- Needed: 60,000 a year, three in each pool robot.
- Non-return flap over a dirt inlet in the filter basket. Flow opens it; it must close by itself when the pump stops, with no spring.
- Datum: middle of the inlet, seat plane z = 0.
- Inlet: 130 mm long (x), 28 mm wide (y), with a flat rim.
- Pivot: along x, at y = -19.5 and z = 2.1. Open cradles for 4 mm journals at x = ±76, closed by washers from above.
- Room between the cradles' side walls: 134.8 mm.
- Stop for 60 degrees of opening: a wall 40 mm wide, its edge 6.5 mm behind the pivot and 3.75 mm above it.
- Under water, with grit, leaves and hair passing.

With no spring, weight has to close the flap under water. Acetal at 1.41 g/cm³ does that: about 13.5 cm³ leaves some 5.5 g of net weight. PP would float and stand open.

The plate is 134 mm long, which covers the opening by 2 mm at each end and still fits between the side walls. It reaches 35.5 mm from the pivot, 2 mm past the far edge. Its underside lies 2.05 mm below the pivot's axis, so it rests on the rim with almost no gap.

The plate is only 2 mm thick, so a grid of low ribs on top keeps it flat. The 4 mm journals are moulded on, and acetal runs in the cradles without grease. A fin 10 mm high above the pivot swings back onto the stop at 60 degrees. Injection moulding, parted through the journals, gives all of this in one piece.

CAD program (build123d, mm):

```python
"""Intake flap, shut. The origin lies on the pivot's axis: y = -19.5, z = 2.1 from the middle of the inlet's seat."""

import functools
import math
from build123d import *

RIB_DRAFT = 0.6
THIN = 2
INLET_L, INLET_W, INLET_SEAT = 130, 28, 75
INTAKE_PIVOT = (-19.5, INLET_SEAT + 2.1)
TRUNNION_D = 4
KEEPER_X = 76
INTAKE_TAIL = 40
TO_X = Plane.YZ.location


def tan(angle):
    return math.tan(math.radians(angle))


def tapered(sketch, root, tip, draft=RIB_DRAFT):
    """The sketch stands at height root and narrows toward tip."""
    with BuildPart() as part:
        extrude(sketch, amount=abs(tip - root), dir=(0, 0, 1), taper=draft)
    solid = part.part if tip > root else part.part.mirror(Plane.XY)
    return solid.moved(Pos(0, 0, root))


def block(x0, x1, y0, y1, tip, root, draft=RIB_DRAFT, r=0):
    """A rib, pad or pocket of this size at its tip, which grows by its draft toward root."""
    grow = abs(tip - root) * tan(draft)
    with BuildSketch() as plan:
        with Locations(((x0 + x1) / 2, (y0 + y1) / 2)):
            Rectangle(abs(x1 - x0) + 2 * grow, abs(y1 - y0) + 2 * grow)
        if r:
            fillet(plan.vertices(), r + grow)
    return tapered(plan.sketch, root, tip, draft)


def turned(*points):
    """A section (r, z) turned about Z."""
    with BuildPart() as part:
        with BuildSketch(Plane.XZ):
            with BuildLine():
                Polyline(*points, close=True)
            make_face()
        revolve(axis=Axis.Z)
    return part.part


def post(d, tip, root, draft=RIB_DRAFT):
    """A boss or cored hole of diameter d at its tip."""
    return turned((0, tip), (d / 2, tip), (d / 2 + abs(tip - root) * tan(draft), root), (0, root))


def pin(d, z0, z1):
    return post(d, z0, z1, 0)


@functools.cache
def make_intake_flap():
    half, reach, r = INLET_L / 2 + THIN, INLET_W / 2 + THIN - INTAKE_PIVOT[0], TRUNNION_D / 2
    with BuildPart() as flap:
        add(block(-half, half, 0, reach, -2.05, 0, 0))
        add(TO_X * pin(TRUNNION_D, -KEEPER_X - 6, KEEPER_X + 6))
        for y in (7, 20, reach - 1.5):
            add(block(1 - half, half - 1, y - 0.6, y + 0.6, 2.5, 0))
        for k in range(-2, 3):
            add(block(k * (half - 1.5) / 2 - 0.6, k * (half - 1.5) / 2 + 0.6, 0, reach - 1.5, 2.5, 0))
        add(block(1 - INTAKE_TAIL / 2, INTAKE_TAIL / 2 - 1, 0.05, r, 10, 0))  # meets its stop when open
    return flap.part


result = make_intake_flap()
```
